This part closes the upper end of an air cylinder at 6 bar. Depths are from the barrel's end face.
- Barrel: 125 mm bore, 133 mm outside; sealed by an O-ring of 2 mm cord.
- Four M12 tie rods on a 110 mm square pull the part onto the barrel.
- Air: G3/8 fitting in one side, with 12 mm of thread.
- Gauge points: M8 x 1 in two other sides.
- Piston: stops on a rubber ring, 68 x 38 x 8, with its face 8 mm inside the barrel.
- The rod's end stands 25 mm past the piston's face, with a 28 mm washer under its nut.
- No more than 85 mm from the axis to the front.
- 20 a year.

The air port sets the thickness. A G3/8 thread is 16.7 mm across, and a 25 mm block leaves 4.2 mm on each side of it. The outline is 136 mm square, 68 mm from the axis, enough to surround the tie rod holes.

A 6 mm spigot centres the barrel and carries the O-ring groove. The rubber ring sits in a 68 mm pocket level with the barrel's end, so the piston stops 8 mm inside.

With the piston there, the rod's end reaches 17 mm past the barrel's face. The central well is 36 mm wide and 20 mm deep from that face: 3 mm spare at the end, and more than 4 mm round the nut, which is narrower than its washer. The washer itself stays inside the rubber ring's 38 mm bore, with 5 mm round it. The well's 5 mm floor sees only about 6 MPa at 6 bar.

Port and gauge drillings turn into the cylinder through short wells from the spigot side. It is milled from 6061-T6; all its features open to a side or to the spigot face.

The model, in CadQuery:

```python
"""Cylinder cap, drawn upside down: z = 0 is its outer face, and the barrel's end face lies at z = 25."""

from math import radians, tan
import cadquery as cq

FAR = (0, 1, 0)
FRONT = (1, 0, 0)
REAR = (-1, 0, 0)
PLUG_PITCH = 1
G38 = 16.66  # pipe thread, ISO 228
PITCH = {G38: 1.337}
RING_GROOVE, RING_DEPTH = 2.7, 1.6  # for O-rings of 2 mm cord
BORE = 125
BLOCK, BLOCK_T, BLOCK_R, SPIGOT_H, RECESS_D, RECESS_H, SPIGOT_SEAL, SPIGOT_BEVEL = 136, 25, 8, 6, 105, 3, 1.6, 0.8
TIE_SQUARE = 110
TIE_HOLE = 12.5
PORT_WELL, PORT_WELL_D, GAUGE_WELL, GAUGE_WELL_D, NUT_WELL = 42, 10, 45, 4, (36, 26)
BUMPER = (38, 68, 8)
BUMPER_PROUD = 2


def tap_drill(d, pitch):
    return round(d - pitch, 1)


def drilled(d, depth, z, points=((0, 0),)):
    """Drillings straight down from height z."""
    return cq.Workplane("XY", origin=(0, 0, z)).pushPoints(points).circle(d / 2).extrude(-depth)


def ported(way, d, depth, core, pitch, angle=118):
    """A port in the side that looks that way, with a core drilling that ends in the drill's point."""
    r = tap_drill(d, pitch) / 2
    point = core + r / tan(radians(angle / 2))
    tool = (
        cq.Workplane("XZ")
        .polyline([(0, 0), (d / 2, 0), (d / 2, -depth), (r, -depth), (r, -core), (0, -point)])
        .close()
        .revolve(360, (0, 0, 0), (0, 1, 0))
    )
    u, v, _ = way
    side = cq.Plane(origin=(u * BLOCK / 2, v * BLOCK / 2, BLOCK_T / 2), normal=way)
    return cq.Workplane(obj=tool.val().moved(side.location))


top = BLOCK_T + SPIGOT_H
spigot_r = (BORE - 0.1) / 2
groove_r = BORE / 2 - RING_DEPTH
groove_z = BLOCK_T + SPIGOT_SEAL

block = (
    cq.Workplane("XY")
    .box(BLOCK, BLOCK, BLOCK_T, centered=(True, True, False))
    .edges("|Z")
    .fillet(BLOCK_R)
)

# spigot, with its seal groove and recess
spigot = (
    cq.Workplane("XZ")
    .polyline([
        (0, BLOCK_T),
        (spigot_r, BLOCK_T),
        (spigot_r, groove_z),
        (groove_r, groove_z),
        (groove_r, groove_z + RING_GROOVE),
        (spigot_r, groove_z + RING_GROOVE),
        (spigot_r, top - SPIGOT_BEVEL),
        (spigot_r - SPIGOT_BEVEL, top),
        (RECESS_D / 2, top),
        (RECESS_D / 2, top - RECESS_H),
        (0, top - RECESS_H),
    ])
    .close()
    .revolve(360, (0, 0, 0), (0, 1, 0))
)
block = block.union(spigot)

# tie rod holes
ties = (
    cq.Workplane("XY")
    .rarray(TIE_SQUARE, TIE_SQUARE, 2, 2)
    .circle(TIE_HOLE / 2)
    .extrude(BLOCK_T)
)
block = block.cut(ties)

# air port
block = block.cut(ported(REAR, G38, 12, (BLOCK + PORT_WELL_D) / 2 - PORT_WELL, PITCH[G38]))
block = block.cut(drilled(PORT_WELL_D, top - BLOCK_T / 2, top, [(-PORT_WELL, 0)]))

# spare ports
for way in (FRONT, FAR):
    block = block.cut(ported(way, 8, 11, BLOCK / 2 - GAUGE_WELL + 2, PLUG_PITCH))
    block = block.cut(
        drilled(GAUGE_WELL_D, top - BLOCK_T / 2, top, [(way[0] * GAUGE_WELL, way[1] * GAUGE_WELL)])
    )

# wells for the piston nut and the bumper
block = block.cut(drilled(*NUT_WELL, top))
block = block.cut(drilled(BUMPER[1], BUMPER[2] - BUMPER_PROUD, top))

result = block
```
